Upright plate in a buoy's dry hull; carries pump, measuring head and film cassette. 40 a year. Origin: cam axis, front face; (x, z) in mm.

- Deck at z = -27: M4 threads at x ±40, ±108, 26 behind.
- Motors at (0,0), (-84,10): 7 mm pilots, M3 at x ±8.5.
- Cam block: M4 (±22,-2), 3 mm dowels (±31,-6). Anvil: M4 (±7,57.8), dowels (±15,57.8). 40 N parts them, 32 in front.
- Take-up bush, 14 mm, at (65,112); its motor's M3 at x ±9, z +9 and -24 from there.
- Hub M5 (-65,112); pins M4 (0,89), (0,145).
- Pump: M4 (-110,26), (-58,2); dowels (-58,26), (-110,2).
- Board standoffs: x -102, -12, z 85, 145; x 63, 113, z 4, 44.
- Switches: M3, 9.5 either side of (-24,12), (24,24).
- Leads pass at (49,2), (0,73), and behind both switches; a cord ties at (-88,155).
- Hull axis 15 in front; radius limit 131 up to z = 140, 120 at 160.

Nearly everything here is a hole in one plane, so I make it from one sheet: 5052-H32, 4 mm thick, which bends without cracking and stands damp air. The laser cuts the outline, lead openings and clearance holes. One bend of 5 mm radius turns a 34 mm foot backward onto the deck. The plate is 240 wide and reaches z = 160, with its top corners cut to stay inside the dome.

The head's 40 N acts 34 mm in front of the plate's middle, a moment of 1.36 N m. Even if only the 38 mm strip between the switch openings carried it, less the one M3 thread that lies in it at either switch's height, W is 93 mm³ and the stress 15 MPa.

Alignment matters more than strength. Dowel holes, motor pilots and the bush's seat are reamed in one jig after bending. Motor screws are countersunk from the front, so that the parts there sit flat; hub and pin screws are countersunk from the back. The switches' M3 threads are tapped straight into the 4 mm.

The part in build123d (millimetres):

```python
"""Drive plate. x and y here are the brief's x and z; z points forward from the front face."""

from build123d import *

KEEL = -132
FLOOR_T = 12
FLOOR_TOP = KEEL + FLOOR_T
PILLAR_L = 90
DECK_Z = FLOOR_TOP + PILLAR_L
CLEAR = {2: 2.4, 3: 3.4, 4: 4.5, 5: 5.5, 6: 6.6}  # ISO 273 medium
LANYARD_HOLE = 4
LANYARD_ANCHOR = (-88, 155)
DECK_T = 3
DECK_TOP = DECK_Z + DECK_T
PLATE_Y, PLATE_T = 15, 4  # how far the front face lies behind the hull's axis, and the plate's thickness
PLATE_HALF, PLATE_TOP, PLATE_KNEE, PLATE_CUT = 120, 160, 140, 15
PLATE_BEND = 5
PLATE_FOOT = 34
FOOT_SCREWS = [(x, 41) for x in (-108, -40, 40, 108)]
BOARD_EDGE = 5
MAIN_AT, MAIN_SIZE = (-57, 115), (100, 70)
ANALOGUE_AT, ANALOGUE_SIZE = (88, 24), (60, 50)
CLINCH_HOLE = {3: 4.2, 4: 5.4}
SINK = 2.24  # ISO 10642 head, in diameters
TIGHT = 0.02  # a dowel's hole is reamed so much under its size
CAM_R = 13
CAM_THROW = 2
LIFT = 2 * CAM_THROW
MOTOR_HOLES = 17
MOTOR_PILOT = 7
BLOCK_SCREWS = [(x, -2) for x in (-22, 22)]
BLOCK_DOWELS = [(x, -6) for x in (-31, 31)]
SLIDE_Z = CAM_R - CAM_THROW
SLIDE_T = 10
FLAG_X = 24
SWITCHES = [(-FLAG_X, SLIDE_Z + 1), (FLAG_X, SLIDE_Z + SLIDE_T + 3)]  # each is dark for 120 degrees of the cam, which stops midway
SWITCH_HOLES = 19
CELL_H = 23
CELL_Z = SLIDE_Z + SLIDE_T
GASKET_T = 5
GASKET_SQUEEZE = 1.6
GASKET_SINK = 1.8
TAPE_T = 0.2
TAPE_Z = CELL_Z + CELL_H - GASKET_SINK + GASKET_T + LIFT - GASKET_SQUEEZE
ANVIL = (40, 59, 16)
ANVIL_Z = TAPE_Z + TAPE_T
ANVIL_SCREWS = [(x, ANVIL_Z + ANVIL[2] / 2) for x in (-7, 7)]
ANVIL_DOWELS = [(x, ANVIL_Z + ANVIL[2] / 2) for x in (-15, 15)]
SPOOL_X, SPOOL_Z = 65, 112
PINS = [(0, 89), (0, 145)]
WORM_HOLES = [(x, y) for x in (-9, 9) for y in (9, -24)]
CAPSTAN_BUSH = 14
PUMP_AT = (-84, 10)
PUMP_SCREWS = [(-26, 16), (26, -8)]
PUMP_DOWELS = [(26, 16), (-26, -8)]
VALVE_WAY, INDEX_WAY, SWITCH_WAY = (49, 2, 18, 18), (0, 73, 18, 10), 10
PLATE_WAYS = [VALVE_WAY, INDEX_WAY, *[(x, z, SWITCH_WAY, SWITCH_WAY) for x, z in SWITCHES]]


def corners(size, at=(0, 0)):
    """A board's four fixing holes."""
    return [(at[0] + i * (size[0] / 2 - BOARD_EDGE), at[1] + j * (size[1] / 2 - BOARD_EDGE)) for i in (-1, 1) for j in (-1, 1)]


def pair(at, spacing):
    return [(at[0] + side * spacing / 2, at[1]) for side in (-1, 1)]


def shifted(points, by):
    return [(x + by[0], y + by[1]) for x, y in points]


def below(x, y, z=0):
    """A place on a face that looks along -z: here, the plate's back."""
    return Pos(x, y, z) * Rot(180, 0, 0)


def toward_front(x, y, z):
    return Pos(x, y, z) * Rot(90, 0, 0)


def ways(slots):
    with BuildSketch() as sketch:
        for x, y, length, width in slots:
            with Locations((x, y)):
                SlotOverall(length, width) if length > width else Circle(width / 2)
    return sketch.sketch


PLATE_CUT_HOLES = [([LANYARD_ANCHOR], LANYARD_HOLE), ([*BLOCK_SCREWS, *ANVIL_SCREWS], CLEAR[4]), (shifted(PUMP_SCREWS, PUMP_AT), CLINCH_HOLE[4]),
                   ([*corners(MAIN_SIZE, MAIN_AT), *corners(ANALOGUE_SIZE, ANALOGUE_AT)], CLINCH_HOLE[3])]
PLATE_MOTOR_SCREWS = [*pair((0, 0), MOTOR_HOLES), *pair(PUMP_AT, MOTOR_HOLES), *shifted(WORM_HOLES, (SPOOL_X, SPOOL_Z))]
PLATE_TAPPED = [p for at in SWITCHES for p in pair(at, SWITCH_HOLES)]
PLATE_DOWELS = [*shifted(PUMP_DOWELS, PUMP_AT), *BLOCK_DOWELS, *ANVIL_DOWELS]
PLATE_REAMED = [(PLATE_DOWELS, 3 - TIGHT), ([(0, 0), PUMP_AT], MOTOR_PILOT), ([(SPOOL_X, SPOOL_Z)], CAPSTAN_BUSH)]
PLATE_STUDS = [((-SPOOL_X, SPOOL_Z), 5), *[(at, 4) for at in PINS]]


def plate_face(bottom):
    """The drive plate's upright face, down to that height, with what the laser cuts in it."""
    half = [(PLATE_HALF, bottom), (PLATE_HALF, PLATE_KNEE), (PLATE_HALF - PLATE_CUT, PLATE_TOP)]
    with BuildSketch() as face:
        Polygon(*half, *[(-x, y) for x, y in half[::-1]], align=None)
        fillet([v for v in face.vertices() if v.Y > 0], 8)
        add(ways(PLATE_WAYS), mode=Mode.SUBTRACT)
        for places, d in PLATE_CUT_HOLES:
            with Locations(*places):
                Circle(d / 2, mode=Mode.SUBTRACT)
    return face.sketch


def bend_and_foot(t, r, length):
    """Side view of a square bend and the foot beyond it: the heel is at the origin, the foot runs along +x."""
    with BuildSketch() as section:
        with BuildLine():
            Polyline((r + t, 0), (length, 0), (length, t), (r + t, t))
            RadiusArc((r + t, t), (t, r + t), r)
            Line((t, r + t), (0, r + t))
            RadiusArc((0, r + t), (r + t, 0), -(r + t))
        make_face()
    return section.sketch


with BuildPart() as part:
    extrude(plate_face(DECK_TOP + PLATE_BEND + PLATE_T), amount=-PLATE_T)
    extrude(Plane((0, DECK_TOP, 0), x_dir=(0, 0, -1), z_dir=(1, 0, 0)) * bend_and_foot(PLATE_T, PLATE_BEND, PLATE_FOOT), amount=PLATE_HALF, both=True)
    with Locations(*[toward_front(x, DECK_TOP, PLATE_Y - y) for x, y in FOOT_SCREWS]):
        Hole(CLEAR[4] / 2, PLATE_T)
    with Locations(*PLATE_MOTOR_SCREWS):
        CounterSinkHole(CLEAR[3] / 2, SINK * 3 / 2, PLATE_T, 90)
    for at, d in PLATE_STUDS:
        with Locations(below(*at, -PLATE_T)):
            CounterSinkHole(CLEAR[d] / 2, SINK * d / 2, PLATE_T, 90)
    with Locations(*PLATE_TAPPED):
        Hole(3 / 2, PLATE_T)
    for places, d in PLATE_REAMED:
        with Locations(*places):
            Hole(d / 2, PLATE_T)

result = part.part
```
